A 600 mm wide server cabinet stands on four corner posts, 80,000 a year. One part should serve all corners.

Measured from the post's outer side face, its front face and its middle height:
- It stands on a sill and under a header, 1,923.5 mm apart.
- Three side beams, 17 deep from the side face, end against it 28 behind the front face.
- The side panels' edges need a seat 19 in from the side face, at 30 to 32 behind the front face.
- Hinges or a door keeper bolt to the front with pairs of M6 screws, 18 apart, at heights 0 and ±720, 41 in from the side.
- Joining plates take one 4.8 thread-forming screw each at ±400, on the same line.
- Equipment 482.6 wide must pass between the posts.
- Each post bears 3.6 kN down, and bending from the beams. Indoor use.

Equipment of 482.6 in a 600 cabinet leaves 58.7 a side, so I make the post 55 wide. It is 28 deep, which puts its back where the beams end. A return 19 wide on the back takes the beams' ends, and a lip turned rearwards from it is the panels' seat.

Straight down, 3.6 kN on about 197 mm², across a nut's hole, is only 18 MPa. The bending from the beams governs, so I choose S355, 1.5 thick.

Five bends on 80,000 pieces call for roll forming, with the holes punched in line first. The M6 screws need clinch nuts in 8.7 holes, and a press must reach behind them. So the back stays open for 27.5 mm behind the nut line, with a 7 mm lip on its inner edge. The joining plates' screws form their thread in 3.7 holes.

All holes lie symmetrically about the middle height. Turned end for end, the post fits the opposite hand. It is welded into the frame and then powder coated.

CAD program (CadQuery, mm):

```python
"""Post. Alike at both ends, so that it serves all four corners. Its back is open behind the clinch nuts, for the press."""

import cadquery as cq

HALF_W, HEIGHT = 300, 1991
SHEET = 1.5
PILOT = 3.7
CLINCH_HOLE = 8.7
SILL_TOP = 66
POST_W, POST_D, POST_LIP, POST_STOP, PANEL_SEAT = 55, 28, 7, 19, 12
POST_L = HEIGHT - SHEET - SILL_TOP
FIX_X, FIX_PITCH = 259, 18  # screw line on the posts' faces
HINGE_SPREAD = 720
BAYING_SPREAD = 400


def round_bends(body, corners, radius):
    """Round the upright edges that stand at the given corners of the section."""
    uprights = body.edges("|Z")
    edges = [uprights.edges(cq.selectors.NearestToPointSelector((x, y, 0))).val() for x, y in corners]
    return body.newObject(edges).fillet(radius)


# corners of the bends, on the outside and the inside of the sheet
outer = [(-POST_W, POST_D), (-POST_W, 0), (0, 0), (0, POST_D), (-POST_STOP - SHEET, POST_D - SHEET)]
inner = [
    (SHEET - POST_W, POST_D - SHEET),
    (SHEET - POST_W, SHEET),
    (-SHEET, SHEET),
    (-SHEET, POST_D - SHEET),
    (-POST_STOP, POST_D),
]
section = [
    (POST_LIP - POST_W, POST_D),
    *outer[:4],
    inner[4],
    (-POST_STOP, POST_D + PANEL_SEAT),
    (-POST_STOP - SHEET, POST_D + PANEL_SEAT),
    outer[4],
    *reversed(inner[:4]),
    (POST_LIP - POST_W, POST_D - SHEET),
]
heights = [z + s * FIX_PITCH / 2 for z in (-HINGE_SPREAD, 0, HINGE_SPREAD) for s in (-1, 1)]

post = cq.Workplane("XY").polyline(section).close().extrude(POST_L / 2, both=True)
post = round_bends(post, outer, 2 * SHEET)
post = round_bends(post, inner, SHEET)

clinch_holes = (
    cq.Workplane("XZ")
    .pushPoints([(FIX_X - HALF_W, z) for z in heights])
    .circle(CLINCH_HOLE / 2)
    .extrude(-SHEET)
)
pilots = (
    cq.Workplane("XZ")
    .pushPoints([(FIX_X - HALF_W, s * BAYING_SPREAD) for s in (-1, 1)])
    .circle(PILOT / 2)
    .extrude(-SHEET)
)

result = post.cut(clinch_holes).cut(pilots)
```
